The left eye of a robot face turns 30° each way about a vertical 2 mm pin through its centre, the datum. A bar 6 mm wide and high comes from behind and ends in an 8 mm hub, 6 mm high, in which the pin turns. The eyelid's inside is a sphere of 13 mm radius. At the front the eye holds a separate coloured iris, 12 mm across, whose flat back lies 9.5 mm from the centre. A link drives the eye from a pivot 13 mm from the pin, 45° between straight back and outward; its underside lies 6.3 mm above the centre. The link is 2 mm thick and runs back and 11° inward from the pivot. Its servo, with 0.3 N m at stall on a horn of 13 mm too, can push it with 28 N when the eye looks ahead, and with 52 N when the eye is turned 30° outward. The pivot's screw needs an M2 insert, 3 mm across and 2.5 mm long. The surface must look smooth from half a metre. 20 a year.

A smooth white ball with pockets and a lever suits printed resin, which needs less finishing than sintered nylon. The radius is 12.5 mm, so the lid clears it by 0.5 mm. Nobody sees the back, so it is cut flat 6.5 mm behind the centre.

The slot for the bar is 6.4 mm high, 0.2 mm clear above and below, and widens toward the back. At 30° the bar's edge is 7.2 mm to the side there, and the slot opens to 8.2, 1 mm clear. The ball itself reaches only 10.7 there: a slot that opened to 10.6 would end in a feather edge under 0.1 mm, which can't be printed soundly. This one leaves a wall of at least 1.9 mm on each side. Round the hub it has a 4.4 mm radius. The pin is bonded in 2.1 mm holes above and below, so it turns with the ball.

The lever is part of the ball, 5 mm wide and 2.5 thick, with its top 0.2 mm under the link. It overhangs the back by about 4 mm, and the worst push, 52 N, comes at 26° to it. The 23 N across the lever give some 8 MPa at its root. The 47 N along it act 2.45 mm above its middle, and add 22 MPa in bending and 4 directly: some 34 MPa in all. A rigid resin with a strength of 50 MPa or more holds that; a softer one may not. The insert is bonded into a 3.1 mm hole, since this resin doesn't melt. The ball is cut away above the lever to let the link pass.

The model, in CadQuery:

```python
"""Eyeball left."""

import math
import cadquery as cq

EYE_R = 12.5
MICRO_HORN = 13
MICRO_TOP = 3.5
RUN = 0.2
BOND = 0.1
EYE_LEVER_ANGLE = 45
TURN_SERVO = (25, 30, 2.6)
FINGER_PIN = 2


def polar(radius, angle):
    return radius * math.cos(math.radians(angle)), radius * math.sin(math.radians(angle))


def block(x0, x1, y0, y1, z0, z1):
    return cq.Workplane("XY", origin=(x0, y0, z0)).box(x1 - x0, y1 - y0, z1 - z0, centered=False)


INSERT_D = 3
INSERT_L = 2.5
EYE_LEVER = polar(MICRO_HORN, 90 - EYE_LEVER_ANGLE)
LINK_Z = TURN_SERVO[2] + MICRO_TOP + RUN  # the eye links' undersides
IRIS_D = 12
IRIS_SEAT = 9.5

ball = cq.Workplane("XZ").sphere(EYE_R)
iris = cq.Workplane("XZ").workplane(offset=IRIS_SEAT).circle((IRIS_D + BOND) / 2).extrude(14 - IRIS_SEAT)
ball = ball.cut(block(-20, 20, 6.5, 20, -20, 20)).cut(iris)

pocket = (
    cq.Workplane("XY")
    .polyline([(-3.6, -2.5), (3.6, -2.5), (8.5, 7), (-8.5, 7)])  # clears the bar at 30 degrees, and leaves a wall on each side
    .close()
    .extrude(3 + RUN, both=True)
    .union(cq.Workplane("XY").circle(4.4).extrude(3 + RUN, both=True))
)
ball = ball.cut(pocket)

lever = (
    cq.Workplane("XY", origin=(0, 0, LINK_Z - RUN))
    .pushPoints([tuple(c * 0.7 for c in EYE_LEVER)])
    .slot2D(MICRO_HORN * 0.6 + 5, 5, 90 - EYE_LEVER_ANGLE)
    .extrude(-2.5)
)
ball = ball.union(lever)

pin_hole = cq.Workplane("XY").circle((FINGER_PIN + BOND) / 2).extrude(13, both=True)
lever_hole = (
    cq.Workplane("XY", origin=(*EYE_LEVER, LINK_Z - RUN))
    .circle((INSERT_D + BOND) / 2)
    .extrude(-INSERT_L)
)
result = ball.cut(pin_hole).cut(block(4, 15, 0, 15, LINK_Z - RUN, 15)).cut(lever_hole)
```
